Ten of these run inside the tracks of each robot, 10,000 a year, as road wheels, idlers and upper rollers. From the track's middle plane, two 6 x 13 x 5 mm ball bearings with a 1 mm sleeve between their inner rings fill the space from 8.5 mm inboard to 2.5 outboard, and a screw head 12 mm across starts 3 mm outboard; the track's guide horns stand 11.6 mm apart and reach 8 mm in from the running surface, which must lie 20 mm from the axis. The heaviest load is 65 N from the track at up to 140 rpm, indoors.

At 10,000 a year a mould pays, and PA6 stands up to rubbing against the track's horns. The rim is 40 mm across and 11 wide, which leaves 0.3 mm beside each horn.

The mould parts in the middle of the tread. One degree of draft each way then crowns the tread by 0.1 mm instead of making it a cone.

The bearings sit off centre, so the hub runs 3 mm past the rim inboard. On the outer side a recess 15 mm wide and 3 deep takes the screw head. The seats are 12.92 mm, a press fit of 0.08 that centres the wheel. PA6 grows by about 0.6% as it takes up moisture from a room's air, and on 12.92 mm that is the whole 0.08. So this size is for conditioned wheels: dry from the mould, the seats must measure about 12.84. Between them a rib 0.8 mm wide stops the outer rings. It is narrower than the 1 mm sleeve, so it cannot push the bearings apart. A 2 mm web joins hub and rim; thin, even walls cool evenly.

CAD program (CadQuery, mm):

```python
"""Wheel. Road wheel, idler and upper roller, with its outer side up. The tread is crowned by its draft."""

from math import radians, tan
import cadquery as cq

WHEEL_D, WHEEL_W, RIM_D, WHEEL_HUB_D, WEB, WEB_SINK = 40, 11, 34.5, 21, 2, 1.5
WHEEL_BEARING = (6, 8.2, 11.3, 13, 5)  # 686: bore, inner ring, outer ring's bore, outside, width
RECESS_D, RECESS = 15, 3  # round the axle screw's head
BEARING_GRIP, BEARING_STOP_D, BEARING_STOP_W, WHEEL_BOSS_D = 0.08, 11.8, 0.8, 17.5  # the fit centres the wheel, the rib between the outer rings keeps it on
DRAFT = 1

half, seat, stop, slope = WHEEL_W / 2, (WHEEL_BEARING[3] - BEARING_GRIP) / 2, BEARING_STOP_D / 2, tan(radians(DRAFT))
web_top, web_under, mouth, end = half - WEB_SINK, half - WEB_SINK - WEB, half - RECESS, -half - RECESS
tread, deep = WHEEL_D / 2 - half * slope, (web_under + half) * slope
bore = [(seat + 0.3, end), (seat, end + 0.3), (seat, -RECESS - BEARING_STOP_W / 2), (stop, -RECESS - BEARING_STOP_W / 2), (stop, -RECESS + BEARING_STOP_W / 2),
        (seat, -RECESS + BEARING_STOP_W / 2), (seat, mouth - 0.3), (seat + 0.3, mouth)]
outer = [(RECESS_D / 2, mouth), (RECESS_D / 2 + RECESS * slope, half), (WHEEL_HUB_D / 2 - WEB_SINK * slope, half), (WHEEL_HUB_D / 2, web_top),
         (RIM_D / 2, web_top), (RIM_D / 2 + WEB_SINK * slope, half), (tread, half)]
inner = [(tread, -half), (tread - WEB + deep, -half), (tread - WEB, web_under), (WHEEL_BOSS_D / 2 + deep, web_under), (WHEEL_BOSS_D / 2, end)]
crown = (WHEEL_D / 2, 0)

# all corners are rounded except the bore's and the crown of the tread
rounded = cq.selectors.BoxSelector((RECESS_D / 2 - 0.1, -WHEEL_W, -1), ((tread + WHEEL_D / 2) / 2, WHEEL_W, 1))
profile = (
    cq.Sketch()
    .polygon([crown, *inner, *bore, *outer, crown][::-1])
    .vertices(rounded)
    .fillet(0.5)
    .reset()
)

result = cq.Workplane("XZ").placeSketch(profile).revolve(360, (0, 0, 0), (0, 1, 0))
```
